- Front landing leg of a 1.15 kg quadcopter. It also closes the motor's seat from below.
- Datum: top of the motor seat, on the motor's axis, which leans 3° outward. The ground is 80 mm below.
- The arm's seat has a floor whose underside is 3.7 mm down, inside a 25 mm recess that ends 10.5 mm down.
- Three M2 x 8 screws with 3.8 mm heads come from below on a 17 mm circle, at 60°, 180° and 300° from outward. They clamp leg, floor and motor; the motor's threads start 2.2 mm down.
- Facing outward: a lamp board, 11 x 5.2 x 0.8 mm, with its back 8.8 mm from the axis, and a 12.9 mm wide lens. They look out through a notch in the seat's wall, 13.2 mm wide at its lower edge and ending 4 mm down, which the cap also closes from below.
- Inside: a strip antenna, 34 x 2.2 x 0.8 mm, with its lead going up.
- A 1.5 mm rubber pad goes underneath.
- Load: 6.4 N at the foot from any side, plus landing shocks.
- 120,000 a year.

Three screws already pass through this spot, so leg and seat cap are one moulding and need no fastener of their own. PA6-GF30 is stiff enough, and lets the antenna work through it.

The cap is 1.2 mm thick and 24.6 mm across. Three bosses rise from it to the floor of the seat, so the screws squeeze solid plastic. Their heads sit 7.2 mm down, which leaves 3 mm of thread in the motor.

The leg is a hollow oval, 12.8 x 10.4 mm at the top and 10.6 x 7.6 at the tip, about 68 mm long. Its wall thins from 1.9 to 1.3 mm. At the root 6.4 N x 69 mm gives about 4 MPa on the full section; the screw ways nick the wall there, so landing shocks need a test.

The leg leans 4.5° from the motor's axis, with its foot inward. The tool draws along the leg, so the screw holes are widened by that lean. The foot stands in the way of a straight driver for the inner screw, so that one takes a 1.5 mm key with a ball end, held along the leg.

The part in CadQuery (millimetres):

```python
"""Front leg, along -z, with +x outward. The origin is the middle of the cap's underside, 10.5 mm below the top of the seat on the motor's axis, which leans 4.5° from z."""

import math
import cadquery as cq

DRAFT = 1.0
SHUT_OFF = 4.0
GATE_FLAT = 0.4
CLEAR = 2.3
CANT = 3.0
SEAT_D, SEAT_H, SEAT_FLOOR, SEAT_CAP_D, MOTOR_PCD, MOTOR_SCREWS = 27.6, 10.5, (-3.7, -2.2), 24.6, 17.0, (60, 180, 300)
ARM_SEAT = 80
LEG_TOP, LEG_TIP, LEG_LEAN, LEG_WALL, PAD_H = (12.8, 10.4), (10.6, 7.6), 4.5, (1.9, 1.3), 1.5
LENS_W = 12.9


def tan(degrees):
    return math.tan(math.radians(degrees))


def polar(r, degrees):
    return r * math.cos(math.radians(degrees)), r * math.sin(math.radians(degrees))


def post(x, y, z0, z1, d, draft):
    """A round bar from z0 to z1: d across at z0, and tapering toward z1."""
    length = abs(z1 - z0)
    way = cq.Vector(0, 0, math.copysign(1, z1 - z0))
    return cq.Workplane(obj=cq.Solid.makeCone(d / 2, d / 2 - length * tan(draft), length, cq.Vector(x, y, z0), way))


def oval(z, w, h):
    """A closed wire with round ends, w along x and h along y."""
    r, x = h / 2, (w - h) / 2
    c = r * math.sqrt(0.5)
    return (
        cq.Workplane("XY", origin=(0, 0, z))
        .moveTo(-w / 2, 0)
        .threePointArc((-x - c, -c), (-x, -r))
        .lineTo(x, -r)
        .threePointArc((x + c, -c), (w / 2, 0))
        .threePointArc((x + c, c), (x, r))
        .lineTo(-x, r)
        .threePointArc((-x - c, c), (-w / 2, 0))
        .wire()
        .val()
    )


def lens_half(z):
    """Half the lamp's width, z under the seat's top; its sides lean with those of its notch"""
    return LENS_W / 2 - (z + SEAT_H) * tan(SHUT_OFF)


CAP_FLOOR, MOTOR_SCREW_SEAT = 1.2 - SEAT_H, -7.2
LAMP_BOARD = (11.0, 5.2, 0.8, 8.8)  # width, height, thickness, distance of its back from the motor's axis


def leg_length():
    """From the seat cap to the pad, so that the pad's edge stands on the floor."""
    lean = math.radians(CANT + LEG_LEAN)
    return (ARM_SEAT - SEAT_H * math.cos(math.radians(CANT)) - (LEG_TIP[0] / 2 - 0.3) * math.sin(lean)) / math.cos(lean) - PAD_H


def leg_taper(top, grown=(0.0, 0.0)):
    """The leg's outside from a z to its tip; grown at the cap and at the tip."""
    length = leg_length()
    roots = [size + 2 * grown[0] for size in LEG_TOP]
    tips = [size + 2 * grown[1] for size in LEG_TIP]
    tops = [root + (root - tip) * top / length for root, tip in zip(roots, tips)]
    return cq.Workplane(obj=cq.Solid.makeLoft([oval(top, *tops), oval(-length, *tips)], True))


# the motor's frame, with its origin at the top of the seat
lean_x, lean_z = math.sin(math.radians(LEG_LEAN)), math.cos(math.radians(LEG_LEAN))
seat = cq.Plane(origin=(-SEAT_H * lean_x, 0, SEAT_H * lean_z), xDir=(lean_z, 0, lean_x), normal=(-lean_x, 0, lean_z))


def seat_level(z):
    return cq.Workplane(seat).workplane(offset=z)


def slab(low, high):
    return seat_level(low).rect(40, 40).extrude(high - low)


def under_cap(edge):
    """Whether an edge lies where the leg meets the cap's underside."""
    middle = edge.positionAt(0.5)
    return abs(middle.z) < 1 and middle.Length < 8 and seat.toLocalCoords(middle).z < 0.1 - SEAT_H


cap_h = SEAT_H + CAP_FLOOR
cap = seat_level(-SEAT_H).circle(SEAT_CAP_D / 2).extrude(cap_h)
cap = cap.intersect(seat_level(-SEAT_H).center(0, -GATE_FLAT).rect(SEAT_D, SEAT_CAP_D).extrude(cap_h))  # the gate's flat
lens = (
    seat_level(-SEAT_H)
    .circle(SEAT_D / 2 + 0.4)
    .extrude(cap_h)
    .intersect(seat_level(-SEAT_H).center(10, 0).rect(20, 2 * lens_half(CAP_FLOOR)).extrude(cap_h))
)

leg = cap.union(lens).union(leg_taper(0.6))
leg = leg.edges().filter(under_cap).fillet(1.5)

# a collar ties the leg to the bosses
collar = [size - 0.2 for size in LEG_TOP]
collar_top = [size - 2 * (4 - 0.6) * tan(DRAFT) for size in collar]
leg = leg.union(cq.Workplane(obj=cq.Solid.makeLoft([oval(0.6, *collar), oval(4, *collar_top)], True)))

slant = tan(LEG_LEAN)
for angle in MOTOR_SCREWS:  # the holes are drawn along the leg, and are wider by its lean
    x, y, z = seat.toWorldCoords((*polar(MOTOR_PCD / 2, angle), MOTOR_SCREW_SEAT)).toTuple()
    for d, low, high in ((6.4, CAP_FLOOR - 0.1, MOTOR_SCREW_SEAT + 1.2), (4.8, MOTOR_SCREW_SEAT, SEAT_FLOOR[0])):
        leg = leg.union(post(x + 2 * slant, y, z - 4, z + 5, d + 7 * slant, DRAFT).intersect(slab(low, high)))
    head = post(x + 3.6 * slant, y, z + 1, z - 70, 4.1 + 7.2 * slant, -0.55).intersect(slab(-90, MOTOR_SCREW_SEAT))
    hole = cq.Workplane("XY", origin=(x - 1.7 * slant, y, z - 1)).circle((CLEAR + 3 * slant) / 2).extrude(6)
    leg = leg.cut(head).cut(hole)

# the lamp board's post
leg = leg.union(seat_level(CAP_FLOOR - 0.1).center(LAMP_BOARD[3] - 1.1 / 2, 0).rect(1.1, 2.4).extrude(2.9))
leg = leg.cut(leg_taper(5, [-wall for wall in LEG_WALL]))

result = leg
```
